An arm pad on a weight bench stands on a 40 mm square steel post with a 1.5 mm wall. The post slides inside a larger tube with a 47 mm square bore. We need a foot for the post that guides it in that bore.

- The post must lift right out through a liner at the tube's mouth. The liner's opening is 40.8 mm square, with a 6.8 mm square slot in each corner that reaches the bore's corner.
- The foot is pressed against the bore with up to 470 N when the user leans on the pad.
- It is fitted without tools and must not drop off. The post's side walls may be pierced.
- At least 50 mm is free below the post and inside it.
- It runs dry, indoors.
- Quantity: 20,000 a year.

The foot has to fill a 47 mm bore and yet pass a 40.8 mm opening. Only the corners have a way through, so only the corners guide.

Four corner lugs, 6 mm wide and 10 mm deep, measure 46.2 mm across. That leaves 0.4 mm a side in the bore and in the slots. Between them the foot is cut back flush with the post. Two lugs share 470 N on about 90 mm², near 5 MPa, which PP carries, and it slides dry on steel.

A hollow shank, 20 mm long with 2.2 mm walls, goes up into the post. Two ramped pips, 10 mm up, snap into 8 mm holes in the post's side walls.

It is injection moulded, with two slides for the pips. The sprue enters at the centre of the underside and is cut off level with the lugs' lower ends, away from the sliding corners.

The part in FreeCAD (millimetres):

```python
"""Curl plug."""

import math

import FreeCAD as App
import Part
from FreeCAD import Vector

square_50 = (50, 50, 1.5)
square_40 = (40, 40, 1.5)
play = 0.25
slide_play = 0.4
draft, cap_t, cap_wall = 1, 3, 2.2  # mouldings
pip_d = 8
pip_catch = 0.7
pip_in = 10
lug_w, lug_h = 6, 10  # the corners of the curl post's plug

origin = Vector(0, 0, 0)
z_axis = Vector(0, 0, 1)


def polygon(*points):
    """A flat face with the given corners."""
    points = [Vector(*p) for p in points]
    return Part.Face(Part.makePolygon(points + points[:1]))


def drafted(w, h, r, z, length, angle, x=0):
    """A rounded block that narrows by angle on its way from z."""
    end = z + length
    end_r = r - abs(length) * math.tan(math.radians(angle))
    a, b = w / 2 - r, h / 2 - r  # the centres of the corners

    along_x = polygon(
        (-a - r, -b, z), (a + r, -b, z), (a + end_r, -b, end), (-a - end_r, -b, end)
    ).extrude(Vector(0, 2 * b, 0))
    along_y = polygon(
        (-a, -b - r, z), (-a, b + r, z), (-a, b + end_r, end), (-a, -b - end_r, end)
    ).extrude(Vector(2 * a, 0, 0))
    corner = polygon((0, 0, z), (r, 0, z), (end_r, 0, end), (0, 0, end)).revolve(origin, z_axis, 90)
    corners = [
        corner.rotated(origin, z_axis, turn).translated(Vector(cx, cy, 0))
        for turn, cx, cy in ((0, a, b), (90, -a, b), (180, -a, -b), (270, a, -b))
    ]
    block = along_x.multiFuse([along_y] + corners).removeSplitter()
    return block.translated(Vector(x, 0, 0))


def pip(box, z):
    """A pip that snaps into a hole in a box tube's +y side: square toward -z, ramped toward +z."""
    y = box[1] / 2 - box[2] + pip_catch
    cone = Part.makeCone(
        pip_d / 2 - play, pip_d / 2 - play - 0.05, 1.5, Vector(0, y - 1.5, z), Vector(0, 1, 0)
    )
    ramp = polygon(
        (-pip_d, y, z),
        (-pip_d, y - pip_d / 2 * math.tan(math.radians(14)), z + pip_d / 2),
        (-pip_d, y + 1, z + pip_d / 2),
        (-pip_d, y + 1, z),
    ).extrude(Vector(2 * pip_d, 0, 0))
    return cone.cut(ramp)


w, _, wall = square_40
rim, shank = square_50[0] - 2 * (square_50[2] + slide_play), w - 2 * (wall + play)

part = drafted(rim, rim, 1.5, 0, -lug_h, draft / 2)
part = part.cut(drafted(rim - 2 * cap_wall, rim - 2 * cap_wall, 1, -lug_h, lug_h - cap_t, draft / 2))

# the sprue is cut off here
sprue = Part.makeCone(1.8, 2, lug_h - cap_t, Vector(0, 0, -lug_h))
part = part.fuse(sprue)

notch = drafted(2 * lug_w, rim - 2 * lug_w, 0.5, 0, -lug_h, -draft / 2, x=w / 2 + lug_w)
for angle in (0, 90, 180, 270):
    part = part.cut(notch.rotated(origin, z_axis, angle))

part = part.fuse(drafted(shank, shank, 1.5, 0, 2 * pip_in, draft / 2))
part = part.cut(drafted(shank - 2 * cap_wall, shank - 2 * cap_wall, 1, 0, 2 * pip_in, -draft / 2))

snap = pip(square_40, pip_in)
part = part.fuse(snap).fuse(snap.mirror(origin, Vector(0, 1, 0)))

result = part.removeSplitter()
Part.show(result)
```
